- Job: lets a white lamp shine out through the canopy of a small drone, spread evenly, and closes the opening.
- Datum: the lamp, 20.5 mm left of the middle plane, on a board about 7 mm below the canopy's inner face.
- Opening, seen from above, as distance from the middle plane and from the lamp: 22.0 / 7.2 ahead; 24.1 / 4.4 ahead; 26.6 / 7.6 behind; 23.3 / 5.6 behind; 18.6 / 4.6 ahead. Corner radii 1, 3, 0.5, 1 and 1.4 mm.
- The canopy is ABS, 1.6 mm thick here. Its outer face must run on without a step.
- Inside, there is free room inboard of the opening; outboard the canopy's side wall follows closely. Behind it a screw boss of the canopy, 3.5 mm across, hangs down with its middle at 23.0 / 8.7 behind.
- It goes in from inside. It must not fall out, nor be pushed in by a finger.
- Dry outdoor use; 100,000 a year.

A clear lens would show the lamp as a bright dot, so I use milky polycarbonate, injection moulded. The plug fills the opening with 0.08 mm of play all round, and its outer face copies the canopy's curve so that the two are flush.

A flange behind the wall keeps it from coming out, and the cement on that flange holds it against a finger. There is little room outboard, so the flange overlaps by only a few tenths there and by more than a millimetre inboard. At the rear it passes the screw boss by about 0.3 mm. It is 1.4 mm thick, which makes the lens 3 mm through. That still leaves several millimetres above the lamp's board for the light to spread. The plug's sides are straight, so the lens goes in from below in one movement.

CAD program (CadQuery, mm):

```python
"""Front left lens. x runs left from the drone's middle plane, y aft and z up; the lamp is at x = 20.5, y = -49, and the top of its board at z = 41.8."""

import math
import cadquery as cq

WALL = 1.1
ROOF_X = (0, 10, 19, 26, 33)
ROOF = [(-72, 43.4, 42.9, 41.7, 40.7, 39.7), (-61, 47.3, 47, 46.1, 45.2, 44.2), (-52, 50, 49.7, 49.4, 49.1, 48.4), (-43, 52.1, 51.9, 52.1, 52.6, 52.4),
        (-33, 53.1, 53.1, 53.2, 53.6, 53.3), (-22, 53.4, 53.4, 53.2, 52.8, 52), (-10, 53.3, 53.1, 52.4, 51.1, 49.5), (2, 52.6, 52.3, 51.2, 49.8, 48),
        (15, 50.9, 50.5, 49.3, 47.8, 46), (29, 48.2, 47.8, 46.6, 45.2, 43.5), (43, 45.2, 44.7, 43.5, 42.1, 40.4), (57, 42.5, 42, 40.7, 39.3, 37.6)]
NOSE_RIM = [(3.2, -66.9, 2), (17.3, -60.2, 0), (22.2, -60.4, 2), (25.5, -56, 6), (28.5, -47.9, 20), (30.4, -38.5, 20), (30.4, -26, 0), (29.8, -12.9, 2), (20, -2.6, 0)]
NOSE_TOP = [(7.5, -46.6, 2), (17.4, -45, 0), (21.2, -46.4, 2), (24.4, -45.2, 2), (26.7, -41.4, 6), (28.1, -36.5, 10), (28.2, -25, 0), (27.6, -12.4, 2), (19.6, -3.4, 0)]
TAIL_SIDE = {  # by height
    22: [(22, -9, 0), (22.1, -4, 0), (22.2, 12, 0), (22.1, 31, 0), (21.8, 41.8, 2), (19, 48.6, 1.5), (9, 51.6, 20)],
    36.5: [(21.8, -9, 0), (21.9, -4, 0), (21.8, 12, 0), (21, 31, 0), (20.1, 41.5, 2), (17.9, 48.3, 1.5), (9, 51.3, 20)],
    55: [(20.2, -9, 0), (20, -4, 0), (17.4, 12, 0), (15.3, 31, 0), (14.2, 41, 2), (14, 47.6, 1.5), (7, 50.6, 20)]}
SHOULDER = {22: [(12, 9.6, 0), (22, 13.2, 0), (30.7, 23.5, 1.5), (30.3, 38.4, 1.5), (19, 47.2, 0), (12, 47.2, 0)],
            42: [(12, 11, 0), (21, 14.4, 0), (28.8, 28.4, 1.5), (28, 36.6, 1.5), (17, 44.6, 0), (12, 44.6, 0)]}
SHOULDER_FACET = ((21.7, 14.3, 37.1), (30, 26.4, 29.3), (21, 43.5, 34.2))
HOOD_STEP, CREASE_R = 0.45, 1.2
FRONT_LENS = [(22, -56.2, 1), (24.1, -53.4, 3), (26.6, -41.4, 0.5), (23.3, -43.4, 1), (18.6, -53.6, 1.4)]
FRONT_LENS_FLANGE = [(21.7, -56.4, 1), (24.2, -53.6, 3), (26.7, -41.3, 0.5), (22.4, -43, 1), (17.4, -53.6, 1.4)]


def both(half):
    """A whole outline from its left half."""
    return [*half, *[(-x, *rest) for x, *rest in reversed(half)]]


def outline(points, z=0, inset=0):
    """A closed wire through anticlockwise corners (x, y, radius), moved inward by inset."""
    corners = [cq.Vector(p[0], p[1], z) for p in points]
    runs = []
    for k, corner in enumerate(corners):
        come, go = (corner - corners[k - 1]).normalized(), (corners[(k + 1) % len(corners)] - corner).normalized()
        corner = corner + cq.Vector(0, 0, 1).cross(come + go) * (inset / (1 + come.dot(go)))
        turn = math.atan2(come.cross(go).z, come.dot(go))
        if not points[k][2]:
            runs.append([corner])
            continue
        radius = max(points[k][2] - inset * math.copysign(1, turn), 0.25)
        reach = radius * math.tan(abs(turn) / 2)
        runs.append([corner - come * reach, corner + (go - come).normalized() * (radius / math.cos(turn / 2) - radius), corner + go * reach])
    edges = []
    for run, following in zip(runs, runs[1:] + runs[:1]):
        if len(run) == 3:
            edges.append(cq.Edge.makeThreePointArc(*run))
        edges.append(cq.Edge.makeLine(run[-1], following[0]))
    return cq.Wire.assembleEdges(edges)


def ruled(wires):
    return cq.Workplane(obj=cq.Solid.makeLoft(list(wires), True))


def roof(drop=0.0, nose=0.0):
    """All that lies under the canopy's crown, lowered by drop, and by nose more under the hood."""
    wires = []
    for y, *heights in ROOF:
        heights = [z - drop - nose * (y < -30) for z in heights]
        half = list(zip(ROOF_X[1:], heights[1:]))[::-1]
        crown = [*half, (0, heights[0]), *[(-x, z) for x, z in reversed(half)]]
        section = (
            cq.Workplane("XZ", origin=(0, y, 0))
            .spline(crown)
            .lineTo(-ROOF_X[-1], 15)
            .lineTo(ROOF_X[-1], 15)
            .close()
        )
        wires.append(section.val())
    return cq.Workplane(obj=cq.Solid.makeLoft(wires))


def canopy_body(share=0.0):
    """The canopy's skin as a solid; share = 1 gives its inside, 0.5 the middle of its wall."""
    inset, drop = 1.02 * share, 0.7 * share
    nose = ruled([outline(both(NOSE_RIM), 34, inset - 0.15), outline(both(NOSE_RIM), 44.6 - drop, inset), outline(both(NOSE_TOP), 55.5 - drop, inset)])
    tail = ruled(outline(both(half), z - drop * (z > 22) - share * (z == 22), inset) for z, half in TAIL_SIDE.items())
    a, b, c = (cq.Vector(*p) for p in SHOULDER_FACET)
    under_facet = (
        cq.Workplane(cq.Plane(origin=a, normal=(b - a).cross(c - a)))
        .workplane(offset=-WALL * share)
        .rect(600, 600)
        .extrude(-300)
    )
    shoulder = ruled(outline(points, z - share * (z == 22), WALL * share) for z, points in SHOULDER.items()).intersect(under_facet)
    body = (
        nose.union(tail)
        .intersect(roof(1.15 * share, HOOD_STEP * share))
        .union(shoulder.mirror("YZ", union=True))
    )
    if share:
        return body
    crown = max((face for face in body.faces().vals() if face.normalAt().z > 0.7), key=lambda face: face.Area())
    return body.newObject(crown.Edges()).fillet(CREASE_R)


def lens_plug(points, play=0.0):
    return cq.Workplane(obj=outline(points, 40, play)).toPending().extrude(16, combine=False)


# A lens that is flush with the canopy, with a flange under the wall.
window = lens_plug(FRONT_LENS, 0.08).intersect(canopy_body())
flange = lens_plug(FRONT_LENS_FLANGE, -0.2).intersect(canopy_body(1))

result = window.union(flange).cut(roof(2.15 + 0.4, HOOD_STEP))
```
